Six M8 x 45 cap screws fix a cast-aluminium wrist fork to a robot's forearm. Each screw sits at the bottom of a plain drilled hole, and the aluminium there can't bear the head directly.

- Hole: Ø18, about 11 mm deep at full diameter, ending in the drill's 118° cone; a Ø9 clearance hole goes on from there.
- From the start of the cone to the joint face: 27 mm. The threads beyond are in aluminium, 18 mm deep.
- Screw head: Ø13, 8 mm high; it should lie about flush with the hole's mouth.
- Preload: about 17 kN. Yield of the aluminium: 165 MPa.
- Needed: 2,400 a year, six per robot.

A screw head bearing straight on the aluminium would have 69 mm² and press with 246 MPa. The seat is also a cone, so a flat washer would touch only at its edge.

The washer's underside is therefore a matching 118° cone, from Ø10 to Ø17. Its projected area is 148 mm², which brings the pressure down to 115 MPa. The cone also centres the washer, and an 8.5 mm bore centres the screw in it.

The flat top stands 2.7 mm above the start of the cone. With the 8 mm head that makes 10.7 mm, so the head lies about flush in the 11 mm hole. It also leaves 15.3 mm of thread engaged, nearly two diameters, which aluminium needs. At Ø17 the body drops freely into the Ø18 hole.

C45 bar is turned, bored and parted off in one set-up, and the washers are then blackened.

CAD program (CadQuery, mm):

```python
"""Fork washer."""

import cadquery as cq

CLEAR = {3: 3.4, 4: 4.5, 5: 5.5, 6: 6.6, 8: 9, 10: 11, 12: 13.5}

FORK_SEAT_D = 18
FORK_WASHER_TOP = 2.7
FORK_WASHER = {
    "outside": [*((d, 0.3 * (d - FORK_SEAT_D)) for d in (CLEAR[8] + 1, FORK_SEAT_D - 1)), (FORK_SEAT_D - 1, FORK_WASHER_TOP)],
    "inside": [(8.5, 0.3 * (CLEAR[8] + 1 - FORK_SEAT_D)), (8.5, FORK_WASHER_TOP)],
}

profile = FORK_WASHER["outside"] + FORK_WASHER["inside"][::-1]

result = (
    cq.Workplane("XZ")
    .polyline([(d / 2, z) for d, z in profile])
    .close()
    .revolve(360, (0, 0), (0, 1))
)
```
